Two of the four rotors on our 98 g toy quadcopter turn anticlockwise, seen from above. Design their propeller. It should lift 0.24 N at about 4,200 rpm for 2.6 mN m, and stand 0.4 N.

Measure down from the shaft's tip. The shaft is 1.96 mm across. A flat 0.7 mm from its axis covers the last 5 mm, and a 1.25 mm hole crosses it at 1.6, square to the flat, for a 1.2 × 5 screw with a 2.3 mm head. The upper bearing's face is at 13.3, and the shaft can drop by 0.3. A motor housing rises to 8.4 within 16 mm of the axis. A guard's inner face is 73.9 mm from the axis; leave it at least 5 mm to give way. A round cap covers the hub: bore 6.8, rim at 3.6, three 0.1 mm pips at 2.9.

It will hit walls and furniture. 400,000 a year.

Lift for little torque asks for a large disc. A tip radius of 67.5 mm leaves 6.4 mm to the guard.

The two blades are widest at a third of the radius, with a chord of about 20 mm set at 22 degrees, and flatten to 7 degrees at the tip, where the air meets them faster. They thin from 1.3 to 0.8 mm, with blunt 0.6 mm edges that fill in the mould and are kinder to fingers. Over the motor housing they pass with about 1 mm to spare.

PP bends in a knock where a stiffer plastic might snap, and injection moulding gives the twist at no extra cost.

The upper 7 mm of the bore guide the shaft. A ramp leads onto the flat, which takes the torque and lines up the cross screw. Below that the bore opens to 3.3 mm, which leaves a sleeve wall of about 1 mm. The sleeve ends 0.5 mm above the bearing, more than the shaft can drop. A groove takes the cap's pips, and two notches admit a fingernail.

The model, in CadQuery:

```python
"""Anticlockwise propeller, upright on its own axis. Heights are above the floor that the craft stands on; the shaft's tip is at z = 52."""

import math
import cadquery as cq

WALL = 0.9  # of the cap
RIB_DRAFT = 0.6
TOWER_TOP = 38.5
BUSH_PROUD = 0.2
END_PLAY = 0.3  # how far the shaft can drop
SHAFT_D = 2
SHAFT_TOP = 52
FLAT_Y, FLAT_Z, FLAT_PLAY = 0.7, 47, 0.03  # the flat drives the propeller, and lines its screw up with the cross hole
CROSS_Z = 50.4
PROP_R = 67.5
BLADE_ROWS = [(3, 2.6, -2.6, 47.6, 47.2, 1.3), (8, 3.8, -4.7, 48.7, 46.5, 1.3), (13, 5.1, -7.6, 49.6, 45.2, 1.2), (18, 6.3, -10.5, 50.1, 43.7, 1.1),
              (22.5, 7.0, -12.1, 50.4, 42.8, 1.05), (27, 6.9, -11.6, 50.5, 43.4, 1.0), (33, 6.5, -10.5, 50.5, 44.5, 0.95), (41, 6.0, -9.0, 50.5, 45.9, 0.9),
              (50, 5.4, -7.4, 50.5, 47.3, 0.85), (58, 4.8, -6.0, 50.6, 48.5, 0.8), (63, 4.5, -5.1, 50.6, 49.1, 0.8), (PROP_R, 4.2, -4.3, 50.6, 49.5, 0.8)]
BLADE_CAMBER, BLADE_EDGE, BLADE_TIP_R = 0.035, 0.6, 2.5  # edges blunt and thick enough to fill
PROP_SLEEVE_D, PROP_HUB_D, PROP_HUB_Z, PROP_TOP = 5.4, 8.9, 46.6, 52.9
PROP_BOTTOM = TOWER_TOP + BUSH_PROUD + END_PLAY + 0.2  # it seats on the shaft's tip before it meets the bush
PROP_SCREW_Y, PROP_PILOT_D, PROP_WELL_D, PROP_CORE_D, PROP_CORE_TOP = 2.0, 1.0, 2.6, 3.3, 45
CAP_D, CAP_Z, CAP_CENTRE = 8.6, 48.4, 50.6
CAP_PRESS, CAP_LAND_TOP = 0.03, 50  # a short, light seat only centres the cap
BEAD_Z = 49.1
BEAD_H = 0.1
BEAD_RAMP = 0.7
NOTCH_W, NOTCH_H = 3.6, 0.8  # for a fingernail under the cap's rim


def tan(degrees):
    return math.tan(math.radians(degrees))


def post(d, z0, z1, draft):
    """A tapered round core on the propeller's axis."""
    high = z1 - z0
    return cq.Workplane(obj=cq.Solid.makeCone(d / 2, d / 2 - high * tan(draft), high, cq.Vector(0, 0, z0), cq.Vector(0, 0, 1)))


def lead_in(d, z, size=0.3):
    """The chamfer at the mouth of a hole that opens downward."""
    return post(d + 2 * size, z, z + size + 0.1, 45)


def half_turn(body):
    return body.rotate((0, 0, 0), (0, 0, 1), 180)


def camber_line(row, lift=0.0, belly=0.0):
    """Leading edge, middle and trailing edge of a blade's section."""
    r, lead_y, trail_y, lead_z, trail_z, _ = row
    return [cq.Vector(r, lead_y, lead_z + lift),
            cq.Vector(r, (lead_y + trail_y) / 2, (lead_z + trail_z) / 2 + BLADE_CAMBER * (lead_y - trail_y) + belly),
            cq.Vector(r, trail_y, trail_z + lift)]


def blade():
    sections = []
    for row in BLADE_ROWS:
        back, face = (camber_line(row, s * BLADE_EDGE / 2, s * row[5] / 2) for s in (1, -1))
        sections.append(cq.Wire.assembleEdges([
            cq.Edge.makeThreePointArc(*back),
            cq.Edge.makeLine(back[2], face[2]),
            cq.Edge.makeThreePointArc(*face[::-1]),
            cq.Edge.makeLine(face[0], back[0]),
        ]))
    _, lead_y, trail_y, *_ = BLADE_ROWS[-1]
    rounded = (
        cq.Workplane("XY", origin=(PROP_R - 5.1, (lead_y + trail_y) / 2, PROP_HUB_Z))
        .box(10, lead_y - trail_y + 1, 8, centered=(True, True, False))
        .edges("|Z").fillet(BLADE_TIP_R)
    )
    corners = (
        cq.Workplane("XY", origin=(PROP_R - BLADE_TIP_R, 0, PROP_HUB_Z))
        .box(5, 20, 8, centered=(False, True, False))
        .cut(rounded)
    )
    return cq.Workplane(obj=cq.Solid.makeLoft(sections)).cut(corners)


def cross_hole():
    """The pilot hole of the propeller's screw, with the well for its head on the +y side."""
    pilot = cq.Workplane("XZ", origin=(0, 0, CROSS_Z)).circle(PROP_PILOT_D / 2).extrude(6, both=True)
    well = cq.Workplane("XZ", origin=(0, PROP_SCREW_Y, CROSS_Z)).circle(PROP_WELL_D / 2).extrude(-4)
    return pilot.union(well)


def cap_bead(r):
    """A low ring that stands in from a wall of that radius, with a ramp on both sides."""
    return (
        cq.Workplane("XZ")
        .polyline([(r - BEAD_H, BEAD_Z), (r + BEAD_H, BEAD_Z - BEAD_RAMP), (r + BEAD_H, BEAD_Z + BEAD_RAMP)])
        .close()
        .revolve(360, (0, 0, 0), (0, 1, 0))
    )


def shaft_socket():
    """The propeller's blind bore, with a ramp that leads onto the shaft's flat."""
    flat, start = FLAT_Y + FLAT_PLAY, FLAT_Z + 0.3
    key = (
        cq.Workplane("YZ")
        .polyline([(SHAFT_D / 2 + 0.1, start), (SHAFT_D / 2 + 0.1, SHAFT_TOP), (flat, SHAFT_TOP), (flat, start + 0.7)])
        .close()
        .extrude(SHAFT_D, both=True)
    )
    return cq.Workplane("XY", origin=(0, 0, PROP_BOTTOM)).circle(SHAFT_D / 2).extrude(SHAFT_TOP - PROP_BOTTOM).cut(key)


one_blade = blade()

boss_r = CAP_D / 2 - WALL + CAP_PRESS / 2
seat = cq.Workplane("XY", origin=(0, 0, CAP_Z)).circle((PROP_HUB_D - 0.1) / 2).extrude(PROP_TOP - CAP_Z)  # the cap's seat
hub = (
    cq.Workplane("XZ")
    .polyline([(0, PROP_BOTTOM), (PROP_SLEEVE_D / 2 - 0.15, PROP_BOTTOM), (PROP_SLEEVE_D / 2, PROP_HUB_Z - 0.8), (PROP_HUB_D / 2, PROP_HUB_Z), (PROP_HUB_D / 2, CAP_Z),
               (boss_r, CAP_Z), (boss_r, CAP_LAND_TOP), (boss_r - 0.5, CAP_CENTRE + 1.1), (1.9, PROP_TOP), (0, PROP_TOP)])
    .close()
    .revolve(360, (0, 0, 0), (0, 1, 0))
)
notch_y0, notch_y1 = boss_r + 0.05, PROP_HUB_D
notch = (
    cq.Workplane(cq.Plane((0, (notch_y0 + notch_y1) / 2, CAP_Z + 0.1), (1, 0, 0), (0, 0, -1)))
    .rect(NOTCH_W, notch_y1 - notch_y0)
    .extrude(NOTCH_H + 0.1, taper=RIB_DRAFT)
)

result = (
    one_blade.union(half_turn(one_blade))
    .cut(seat)
    .union(hub)
    .cut(cap_bead(CAP_D / 2 - WALL))
    .cut(notch)
    .cut(half_turn(notch))
    .cut(shaft_socket())
    .cut(post(PROP_CORE_D, PROP_BOTTOM, PROP_CORE_TOP, RIB_DRAFT))
    .cut(lead_in(SHAFT_D, PROP_CORE_TOP, 0.5))
    .cut(cross_hole())
)
```
